- Closes the gear space under one rotor of a drone, keeps fingers and grass off the gears, and lets motor cooling air out.
- Datum: rotor axis, z = 0 on the pod's flat underside, z upwards, x outwards.
- Pod: floor 1 mm thick with a round mouth of radius 10.25; a boss with a 1.35 mm pilot at x = −22.
- Two air slots in the pod's floor, x = −26.5 to −15.5 at y = ±8.4, 1.8 mm wide, must stay open.
- Turning parts inside: shaft head down to z = 1.2 within 1.7 mm of the axis; gear wheel's rim from z = 3, radius 9.8 (both sink 0.3 mm at rest); motor shaft's end at z = 1.5, x = −11.25.
- No load but its own weight and brushes with grass.
- Removable for greasing, with one small screwdriver.
- 300,000 a year.

One screw is enough if the far side hooks in. The cover tilts onto the pod's outer edge, swings up and is screwed at x = −22.

It is a 1.1 mm ABS disc, 24.8 mm across, with a tab 8 mm wide that passes between the two air slots. The hook is 4 mm wide and overlaps the pod's floor by about 1.1 mm. Its throat is 1.25 mm high: the 1 mm floor plus 0.25 mm of play. Its top stays at z = 2.25, 0.45 mm under the gear wheel at its lowest. A notch through the disc below the hook lets the mould form its underside without a slide.

On the inboard side a low curved rib, 0.7 mm high, centres the cover in the mouth and stays under the motor shaft's end.

Six slots of 4.6 × 2.8 mm and a 3 mm centre hole give about 74 mm² for air.

The part in CadQuery (millimetres):

```python
"""Pod cover. Origin on the rotor axis, at the face that lies on the pod's foot."""

import math
import cadquery as cq

ROTOR_R = 156
WALL = 1.0
CLEAR_D = 1.9
SLIDE_PLAY = 0.25  # between mouldings that slide or hook into each other
POD_MOUTH_R, COVER_R, COVER_T, COVER_SCREW_U, COVER_HOOK_W = 10.25, 12.4, 1.1, 134, 4


def tan(degrees):
    return math.tan(math.radians(degrees))


def polar(r, degrees):
    return r * math.cos(math.radians(degrees)), r * math.sin(math.radians(degrees))


def arc_band(r, arc, levels, middle=0):
    """A band round the rotor with round ends, centred on the angle middle; levels: height and width."""
    a, b = middle - arc / 2, middle + arc / 2
    (ax, ay), (bx, by) = polar(r, a), polar(r, b)
    rims = []
    for z, w in levels:
        inner, outer = r - w / 2, r + w / 2
        (adx, ady), (bdx, bdy) = polar(w / 2, a - 90), polar(w / 2, b + 90)
        rim = (
            cq.Workplane("XY", origin=(0, 0, z))
            .moveTo(*polar(outer, a))
            .threePointArc(polar(outer, middle), polar(outer, b))
            .threePointArc((bx + bdx, by + bdy), polar(inner, b))
            .threePointArc(polar(inner, middle), polar(inner, a))
            .threePointArc((ax + adx, ay + ady), polar(outer, a))
            .close()
        )
        rims.append(rim.val())
    return cq.Workplane(obj=cq.Solid.makeLoft(rims, True))


COVER_HOOK_X, COVER_HOOK_Z = [POD_MOUTH_R + x for x in (-1.55, -0.4, 1.15)], WALL + SLIDE_PLAY  # back, throat and tip of the hook

screw, spigot_r = (COVER_SCREW_U - ROTOR_R, 0), POD_MOUTH_R - 0.15
spread = COVER_T * tan(20)

# round plate and screw tongue, both narrowing away from the pod
cover = cq.Workplane(
    obj=cq.Solid.makeCone(COVER_R - 0.4, COVER_R - 0.4 + spread, COVER_T, cq.Vector(0, 0, -COVER_T), cq.Vector(0, 0, 1))
)
tongue = (
    cq.Workplane("XY", origin=(screw[0] + 6.5, 0, -COVER_T))
    .slot2D(20 - 2 * spread, 8 - 2 * spread)
    .workplane(offset=COVER_T)
    .slot2D(20, 8)
    .loft(ruled=True)
)
cover = cover.union(tongue)

# spigot
cover = cover.union(arc_band(spigot_r - 0.55, 130, [(0, 1.1), (0.7, 0.9)], middle=180))

# hook, with the plate cut away under its tip
notch = cq.Workplane("XY", origin=(COVER_HOOK_X[1], 0, -COVER_T)).box(
    COVER_R + 1 - COVER_HOOK_X[1], COVER_HOOK_W + 1.2, COVER_T, centered=(False, True, False)
)
(x0, x1, x2), top = COVER_HOOK_X, COVER_HOOK_Z + 1
hook = (
    cq.Workplane("XZ")
    .polyline([(x0, 0), (x1, 0), (x1, COVER_HOOK_Z), (x2, COVER_HOOK_Z), (x2 - 0.1, top), (x0 + 0.2, top)])
    .close()
    .extrude(COVER_HOOK_W / 2, both=True)
)
cover = cover.cut(notch).union(hook)

# openings and screw hole
openings = (
    cq.Workplane("XY", origin=(0, 0, -COVER_T))
    .polarArray(5.6, 30, 360, 6)
    .slot2D(4.6, 2.8)
    .moveTo(0, 0)
    .circle(1.5)
    .moveTo(*screw)
    .circle(CLEAR_D / 2)
    .extrude(COVER_T)
)
cover = cover.cut(openings)

result = cover
```
